Presses the end of a toothed belt onto an anchor, so that the belt can pull a carriage. The datum is the anchor's flat face, at the middle of the belt's end.
- Belt: HTD 5M, 15 mm wide. Round teeth, 2.9 mm wide and 2.05 mm high at 5 mm pitch, point away from the anchor. There are small fillets at their roots, and one tooth is at the datum.
- The belt's land stands about 0.15 mm above the anchor's face.
- Anchor: 25 mm long and 36 mm wide, with two M4 threads across the belt, 13 mm each side of its centre line.
- Room above the anchor's face: 12.5 mm, screw heads included, since the carriage passes over fixed ties.
- Pull: up to 385 N, in either steady or jerky running.
- 600 a year.

Friction alone shouldn't hold a drive belt, so the clamp has the belt's own tooth form. Five grooves at 5 mm pitch fit the 25 mm length and share the pull: 385 / 5 = 77 N a tooth, or 77 / (15 x 2.05) = 2.5 MPa on its flank.

Each groove is 3 mm wide with a round bottom, 2.25 mm deep, so the tooth doesn't bottom and the pressure falls on the belt's land. The edges are chamfered by 0.4 mm to clear the fillets at the tooth roots, which a sharp edge would cut.

The plate is milled from 6061, 25 x 36 x 5.5 mm. That leaves 3.25 mm over the grooves. With 4 mm screw heads on top it stands 9.5 mm high, 3 mm clear of the ties. The two 4.5 mm holes lie outside the belt, so no cord is cut.

The model, in CadQuery:

```python
"""Belt clamp. The grooves' edges are chamfered to clear the roots of the belt's teeth."""

import cadquery as cq

SIDES = (1, -1)
CLEARANCE = {3: 3.4, 4: 4.5, 5: 5.5, 6: 6.6}  # ISO 273 medium

BELT_PITCH = 5
CLAMP_LENGTH = 25
CLAMP_W = 36
CLAMP_T = 5.5
CLAMP_SCREW_Z = 13
CLAMP_GROOVE_R, CLAMP_GROOVE_DEPTH, CLAMP_GROOVE_CHAMFER = 1.5, 2.25, 0.4
CLAMP_GROOVE_XS = [k * BELT_PITCH for k in range(-2, 3)]

mouth = CLAMP_GROOVE_R + CLAMP_GROOVE_CHAMFER
groove_places = [(x, 0) for x in CLAMP_GROOVE_XS]

clamp = (
    cq.Workplane("XY")
    .rect(CLAMP_LENGTH, CLAMP_T, centered=(True, False))
    .extrude(CLAMP_W / 2, both=True)
    .pushPoints(groove_places)
    .slot2D(2 * CLAMP_GROOVE_DEPTH, 2 * CLAMP_GROOVE_R, 90)
    .cutThruAll()
    .pushPoints(groove_places)
    .polygon(4, 2 * mouth)
    .cutThruAll()
    .copyWorkplane(cq.Workplane("XZ"))
    .pushPoints([(0, t * CLAMP_SCREW_Z) for t in SIDES])
    .hole(CLEARANCE[4])
)

result = clamp
```
